A skateboard's steering ring is held between two springs on a pin, and this is the one on the nut's side. Heights are from the ring's upper seat.

- The seat lies at the bottom of a 24 mm bore, and the spring goes in straight through that bore. The ring has a 13.5 mm hole in its middle.
- A cup washer's floor is 10.8 mm above the seat. Its hollow is 2.7 mm deep, flat over 14.5 mm and 20.6 mm wide at the rim.
- The pin is 9.525 mm across.
- The ring rocks by up to 28° each way while the washer stays still. This spring shares an 83 N·m couple with the other one.
- It must be squeezed even when the ring is square, and the rider can tighten it.
- Used from -10 to 40 °C, in the wet.
- Yearly quantity: 200,000.

The two ends ask for different widths: a broad foot on the rocking ring, and a narrow top that fits the small washer. That makes a cone. It is cast in 90 Shore A polyurethane rubber, which springs back and damps the swing, in moulds that part at the wide end.

The foot is 23.4 mm across, so it drops through the 24 mm bore and is centred with 0.3 mm of play. It keeps nearly that width for 4 mm, with a 3° taper, and then narrows to 17.3 mm. A 2.5 mm shoulder radius leads the narrow end into the washer's hollow.

The free height is 11.6 mm in a 10.8 mm gap, so 0.8 mm of squeeze is there from the start. The bore is 9.7 mm at the narrow end and opens by 1° a side towards the foot, which frees the mould's core.

The part in CadQuery (millimetres):

```python
"""Upper bushing, drawn upside down: z = 0 is the narrow end, which meets the washer, and z runs towards the foot on the ring's seat."""

from math import radians, tan
import cadquery as cq

DRAFT = 3
KNEE_R = 6
CONE_D, CONE_TOP_D, CONE_H, CONE_SKIRT, CONE_SHOULDER_R = 23.4, 17.3, 10.8, 4, 2.5
BUSHING_BORE, PRELOAD = 9.7, 0.4  # the bushings have their free height, PRELOAD into the seats that squeeze them


def slope(angle):
    return tan(radians(angle))


bore, top = BUSHING_BORE / 2, CONE_H + 2 * PRELOAD
shoulder = (CONE_TOP_D / 2, 0)
knee = (CONE_D / 2 - CONE_SKIRT * slope(DRAFT), top - CONE_SKIRT)

outline = (
    cq.Sketch()
    .polygon([(bore, 0), shoulder, knee, (CONE_D / 2, top), (bore + top * slope(1), top), (bore, 0)])
    .vertices(cq.selectors.NearestToPointSelector((*shoulder, 0)))
    .fillet(CONE_SHOULDER_R)
    .reset()
    .vertices(cq.selectors.NearestToPointSelector((*knee, 0)))
    .fillet(KNEE_R)
    .reset()
)

bushing = cq.Workplane("XZ").placeSketch(outline).revolve(360, (0, 0, 0), (0, 1, 0))

result = bushing
```
